This is the last gear in the drive of a robot's side brush: 220 rpm, 0.035 N·m in use and 0.12 N·m at a jam. Heights count from the motor's seat, along the gear's axis. A pinion of 12 teeth, module 0.8, 20 degrees, profile shift +0.3, drives it from 21.6 mm away, with teeth from 2.3 to 8.6 mm. On the pinion's shaft, from 8.6 to 12.4 mm, a larger wheel reaches within 6.2 mm of our axis. The gear sits on a 6 mm steel axle with two flats 4.6 mm apart, between a clip 9 mm across, whose face is at 4.0, and a shoulder at 12.6, above which the axle is round. The case's floor is at 2 and its cover at 13.2. Hair and dust get in, and nobody will grease it again. 50,000 a year.

The centre distance fixes the count: 2 x 21.6 / 0.8 - 12 = 42 teeth, with a shift of -0.3 to match the pinion. Acetal runs without further grease. At a jam the teeth carry 0.12 / 0.0168 = 7 N on a 5.5 mm face, which is little.

The toothed rim lies between 2.6 and 8.1 mm, below the neighbouring wheel. Above it only the hub continues. Its 10.4 mm diameter leaves 1 mm to that wheel.

The hub is pressed on the flats and fills the 8.6 mm between clip and shoulder. At the lower end it is cut back to 4.0 mm to make room for the clip. At the upper end a 6.4 mm counterbore passes over the round axle, so the hub's face can run against the bearing.

A 2.4 mm web, cored from both sides, keeps the sections even, so the rim shrinks round.

The model, in build123d:

```python
"""Brush gear."""

import math
from build123d import *

THIN = 2  # thickness of the case's cover
DRAFT = 0.6
LAST_MODULE = 0.8
SPINDLE_TEETH = 42
SHIFT, BACKLASH = 0.3, 0.14  # in modules
CASE_DEPTH = 13.2
CASE_OUT = CASE_DEPTH + THIN
HUB_FOOT = 2.3
LOW_FOOT = 2.6
LOW_TOP = 8.1
HUB_TOP = 12.9
AXLE_D = 6
AXLE_FLAT = 2.3
AXLE_GROOVE = 11.2


def polar(r, angle, centre=(0, 0)):
    return centre[0] + r * math.cos(math.radians(angle)), centre[1] + r * math.sin(math.radians(angle))


def rect(x0, x1, y0, y1, r=0):
    with BuildSketch() as outline:
        with Locations(((x0 + x1) / 2, (y0 + y1) / 2)):
            Rectangle(abs(x1 - x0), abs(y1 - y0))
        if r:
            fillet(outline.vertices(), r)
    return outline.sketch


def discs(points, d):
    with BuildSketch() as outline:
        with Locations(*points):
            Circle(d / 2)
    return outline.sketch


def disc(d, centre=(0, 0)):
    return discs([centre], d)


def block(outline, z0, z1, draft=DRAFT, mode=Mode.ADD, plane=Plane.XY):
    """Extrudes the outline from z0 to z1; it narrows on the way by the draft."""
    faces = [plane.offset(z0) * face for face in outline.faces()]
    faces = [face if face.normal_at().dot(plane.z_dir) * (z1 - z0) > 0 else -face for face in faces]
    return extrude(faces, abs(z1 - z0), taper=draft, mode=mode)


def plate(outline, z0, z1, mode=Mode.ADD, plane=Plane.XY):
    return block(outline, z0, z1, 0, mode, plane)


def opening(outline, z0, z1, plane=Plane.XY):
    return block(outline, z0, z1, 0, Mode.SUBTRACT, plane)


def toothed(module, teeth, shift):
    """Involute outline, 20 degrees, with a tooth on +x."""
    pressure, pitch = math.radians(20), module * teeth / 2
    base, root, tip = pitch * math.cos(pressure), pitch + module * (shift - 1.25), pitch + module * (shift + 0.95)
    involute = lambda angle: math.tan(angle) - angle
    thickness = module * (math.pi / 2 + 2 * shift * math.tan(pressure) - BACKLASH / 2)
    half = lambda r: math.degrees(thickness / 2 / pitch + involute(pressure) - involute(math.acos(min(base / r, 1))))
    radii = (root, (max(root, base) + tip) / 2, tip)
    with BuildSketch() as outline:
        with BuildLine():
            for k in range(teeth):
                at, step = k * 360 / teeth, 360 / teeth
                ThreePointArc(*(polar(r, at - half(r)) for r in radii))
                Line(polar(tip, at - half(tip)), polar(tip, at + half(tip)))
                ThreePointArc(*(polar(r, at + half(r)) for r in radii[::-1]))
                Line(polar(root, at + half(root)), polar(root, at + step - half(root)))
        make_face()
    return outline.sketch


def gear_wheel(module, teeth, z0, z1, hub_d, web=2):
    """A toothed rim on a web that is cored from both sides."""
    plate(toothed(module, teeth, -SHIFT), z0, z1)
    ring, deep = disc(module * (teeth - 3.1) - 3.4) - disc(hub_d), (z1 - z0 - web) / 2
    opening(ring, z0, z0 + deep)
    opening(ring, z1, z1 - deep)


def two_flats(d, flat):
    return disc(d) & rect(-d, d, -flat, flat)


teeth = SPINDLE_TEETH
foot = CASE_OUT - AXLE_GROOVE
top = HUB_TOP
round_end = (CASE_OUT - LOW_FOOT, HUB_TOP)

with BuildPart() as gear:
    gear_wheel(LAST_MODULE, teeth, LOW_FOOT, LOW_TOP, 10.4, 2.4)
    plate(disc(10.4), HUB_FOOT, LOW_TOP)
    block(disc(10.4), LOW_TOP, top)
    if foot > HUB_FOOT:
        opening(disc(11), HUB_FOOT, foot)
    opening(two_flats(AXLE_D - 0.11, AXLE_FLAT), foot, top)
    opening(disc(AXLE_D + 0.4), *round_end)

result = gear.part
```
